This two-armed frame turns on a camera head's pan shaft and carries the tilt axis. Origin: pan axis at the frame's underside; x right, y rearward, z up, in mm.

- Tilt axis: z = 63. Arm inner faces: x = ±57. Right: 47 bearing. Left: 8 pin, pressed.
- Pan flange below: 16 spigot, 2 high; six M3 at radius 17, from 30° in 60° steps; 3 dowel at (−17, 0); 4 stop pin at radius 36, 225°.
- Right arm, outside, M3 at (y, z). Drive: (32.6, 63), (−21, 40), (−21, 86). Cover: (33, 34.5), (−31, 34.5), (71, 91.5), (−31, 91.5).
- The cover's rim covers y −42.5 to 82.5, z 23 to 103.
- A 2.6 harness runs hidden from the pan axis to the cover. Its lid takes M3 at (28, 5.5) below and (−5.5, 19) outside.
- The platform sweeps radius 44.
- Push: 40 N sideways at the tilt axis.
- Upper and inner faces stay unbroken by screws.

Screws may not break the visible faces, and that sets the thickness. In 6 mm plate a blind hole 5.2 mm deep holds 4.45 mm of M3 thread and leaves 0.8 mm of skin. Strength is no issue: 40 N × 60 mm on the 85 mm wide right arm gives about 5 MPa, even with the harness groove.

5052-H32 bends well at a 9 mm inside radius. The blank is laser-cut and bent twice. Both pivots are then bored in one setting, so bending errors don't reach the tilt axis.

The right arm is a flag that reaches 82.5 mm rearward to back the whole cover rim. The left arm carries only a pin, so it narrows to 38 mm with a round top.

A groove 4 mm wide and 3 mm deep takes the harness under the floor, round the bend and up the arm. A 2.3 mm recess takes the flange's spigot.

The part in CadQuery (millimetres):

```python
"""Yoke. The origin lies on the pan axis, 57 below the frame's underside."""

import math
import cadquery as cq

TILT_Z = 120
M3 = 3
M3_CORE = 2.5
BLIND_TAP, BLIND_DRILL = 4.45, 5.2  # blind M3 holes in the yoke, which leave its show faces whole
DOWEL_SEAT = 2.97
DOWEL_CORE = 2.8
LEAD_IN = 0.4
CLOSE_FIT = 0.02
PLATE_EDGE = 0.6  # tumbled edge of yoke and platform
YOKE_T, YOKE_BEND_R, YOKE_Z, YOKE_W, YOKE_R = 6, 9, 57, 85, 12
ARM_X = 57  # inner face of both arms
FLOOR_LEFT, NECK_R = -45, 3
IDLER_W = 38
ARM_REAR, ARM_LOW, ARM_TOP, ARM_NECK_R = 82.5, 78, 160, 5
FLOOR_Z = YOKE_Z + YOKE_T
BEND_X, BEND_Z = ARM_X - YOKE_BEND_R, FLOOR_Z + YOKE_BEND_R
GROOVE_W, GROOVE_DEPTH, GROOVE_END_R, GROOVE_END_Z = 4, 3, 20, 84  # harness groove on the outside
STRIP_SCREW_X, STRIP_SCREW_Y, STRIP_SCREW_Z = 28, 5.5, 76  # one under the floor, one on the arm
IDLER_D = 8
FRAME_SCREWS = [(0, -32.6), (-23, 21), (23, 21)]
PAN_BOLT_R = 17
PAN_BOLTS = 6
PAN_SPIGOT_D = 16
PAN_SPIGOT_H = 2
PAN_DOWEL = (-PAN_BOLT_R, 0)
PAN_DOWEL_DEPTH = 4
PAN_RECESS = PAN_SPIGOT_H + 0.3
PAN_STOP_R = 36
PAN_STOP_ANGLE = 45
PAN_STOP_DEPTH = 4
PAN_STOP_SEAT = 3.97
PAN_STOP_CORE = 3.8
TILT_UNIT_X = ARM_X + YOKE_T
TILT_BEARING = (25, 47, 12)  # 6005
TILT_BEARING_SEAT = TILT_BEARING[1] + CLOSE_FIT  # slides into the arm
COVER_POSTS = [(-28.5, -33), (-28.5, 31), (28.5, -71), (28.5, 31)]
TILT_UNIT = cq.Plane(origin=(TILT_UNIT_X, 0, TILT_Z), xDir=(0, 0, 1), normal=(1, 0, 0))
UNDERSIDE = cq.Plane(origin=(0, 0, YOKE_Z), xDir=(1, 0, 0), normal=(0, 0, -1))  # its y runs along -Y


def polar(radius, degrees):
    return radius * math.cos(math.radians(degrees)), radius * math.sin(math.radians(degrees))


PAN_SCREWS = [polar(PAN_BOLT_R, 30 + k * 360 / PAN_BOLTS) for k in range(PAN_BOLTS)]
STRIP_FLOOR_SCREW, STRIP_ARM_SCREW = (STRIP_SCREW_X, STRIP_SCREW_Y), (STRIP_SCREW_Z - TILT_Z, STRIP_SCREW_Y)  # the second in the tilt unit's frame
YOKE_STOP = polar(PAN_STOP_R, PAN_STOP_ANGLE + 180)


def is_sharp(edge):
    """Whether the edge's two faces meet at a corner, unlike edges across the plate and those where a bend begins."""
    center = edge.Center()
    across = abs(edge.Length() - YOKE_T) < 0.01
    at_bend = abs(abs(center.x) - BEND_X) < 0.01 or abs(center.z - BEND_Z) < 0.01
    return not (across or at_bend)


def bend(side, inner, outer, width):
    """A quarter ring about the centre of the yoke's right (1) or left (-1) bend."""
    return (
        cq.Workplane("XZ")
        .center(side * BEND_X, BEND_Z)
        .moveTo(0, -outer)
        .radiusArc((side * outer, 0), -side * outer)
        .lineTo(side * inner, 0)
        .radiusArc((0, -inner), side * inner)
        .close()
        .extrude(width / 2, both=True)
    )


def yoke_floor():
    half, neck = YOKE_W / 2, IDLER_W / 2
    return (
        cq.Workplane("XY", origin=(0, 0, YOKE_Z))
        .moveTo(BEND_X, -half)
        .lineTo(BEND_X, half)
        .lineTo(FLOOR_LEFT + YOKE_R, half)
        .radiusArc((FLOOR_LEFT, half - YOKE_R), -YOKE_R)
        .lineTo(FLOOR_LEFT, neck + NECK_R)
        .radiusArc((FLOOR_LEFT - NECK_R, neck), NECK_R)
        .lineTo(FLOOR_LEFT - NECK_R, -neck)
        .radiusArc((FLOOR_LEFT, -neck - NECK_R), NECK_R)
        .lineTo(FLOOR_LEFT, -half + YOKE_R)
        .radiusArc((FLOOR_LEFT + YOKE_R, -half), -YOKE_R)
        .close()
        .extrude(YOKE_T)
    )


def drive_arm():
    half = YOKE_W / 2
    return (
        cq.Workplane("YZ", origin=(ARM_X, 0, 0))
        .moveTo(-half, BEND_Z)
        .lineTo(half, BEND_Z)
        .lineTo(half, ARM_LOW - ARM_NECK_R)
        .radiusArc((half + ARM_NECK_R, ARM_LOW), ARM_NECK_R)
        .lineTo(ARM_REAR - YOKE_R, ARM_LOW)
        .radiusArc((ARM_REAR, ARM_LOW + YOKE_R), -YOKE_R)
        .lineTo(ARM_REAR, ARM_TOP - YOKE_R)
        .radiusArc((ARM_REAR - YOKE_R, ARM_TOP), -YOKE_R)
        .lineTo(-half + YOKE_R, ARM_TOP)
        .radiusArc((-half, ARM_TOP - YOKE_R), -YOKE_R)
        .close()
        .extrude(YOKE_T)
    )


def idler_arm():
    half = IDLER_W / 2
    return (
        cq.Workplane("YZ", origin=(-ARM_X, 0, 0))
        .moveTo(-half, BEND_Z)
        .lineTo(half, BEND_Z)
        .lineTo(half, TILT_Z)
        .threePointArc((0, TILT_Z + half), (-half, TILT_Z))
        .close()
        .extrude(-YOKE_T)
    )


outer = YOKE_BEND_R + YOKE_T
yoke = (
    yoke_floor()
    .union(bend(1, YOKE_BEND_R, outer, YOKE_W))
    .union(drive_arm())
    .union(bend(-1, YOKE_BEND_R, outer, IDLER_W))
    .union(idler_arm())
)
yoke = yoke.edges().filter(is_sharp).fillet(PLATE_EDGE)

yoke = (
    yoke.copyWorkplane(cq.Workplane(TILT_UNIT))
    .pushPoints([(0, 0)])
    .cskHole(TILT_BEARING_SEAT, TILT_BEARING_SEAT + 2 * LEAD_IN, 90, YOKE_T)
    .pushPoints([*FRAME_SCREWS, *COVER_POSTS, STRIP_ARM_SCREW])
    .cboreHole(M3_CORE, M3, BLIND_TAP, BLIND_DRILL)
)
yoke = (
    yoke.copyWorkplane(cq.Workplane("YZ", origin=(-ARM_X, 0, TILT_Z)))
    .pushPoints([(0, 0)])
    .hole(IDLER_D, YOKE_T)
)
yoke = (
    yoke.copyWorkplane(cq.Workplane(UNDERSIDE))
    .pushPoints([(0, 0)])
    .hole(PAN_SPIGOT_D, PAN_RECESS)
    .pushPoints([(x, -y) for x, y in [*PAN_SCREWS, STRIP_FLOOR_SCREW]])
    .cboreHole(M3_CORE, M3, BLIND_TAP, BLIND_DRILL)
    .pushPoints([PAN_DOWEL])
    .cboreHole(DOWEL_CORE, DOWEL_SEAT, PAN_DOWEL_DEPTH + 0.4, BLIND_DRILL)
    .pushPoints([(YOKE_STOP[0], -YOKE_STOP[1])])
    .cboreHole(PAN_STOP_CORE, PAN_STOP_SEAT, PAN_STOP_DEPTH + 0.4, BLIND_DRILL)
)

# harness groove, from the pan axis round the bend into the cover
low, out = YOKE_Z + GROOVE_DEPTH, TILT_UNIT_X - GROOVE_DEPTH
groove = (
    cq.Workplane("XZ")
    .moveTo(-GROOVE_END_R, low - GROOVE_END_R)
    .radiusArc((0, low), GROOVE_END_R)
    .lineTo(BEND_X, low)
    .radiusArc((out, BEND_Z), -(outer - GROOVE_DEPTH))
    .lineTo(out, GROOVE_END_Z)
    .radiusArc((out + GROOVE_END_R, GROOVE_END_Z + GROOVE_END_R), GROOVE_END_R)
    .lineTo(out + GROOVE_END_R, low - GROOVE_END_R)
    .close()
    .extrude(GROOVE_W / 2, both=True)
)

result = yoke.cut(groove)
```
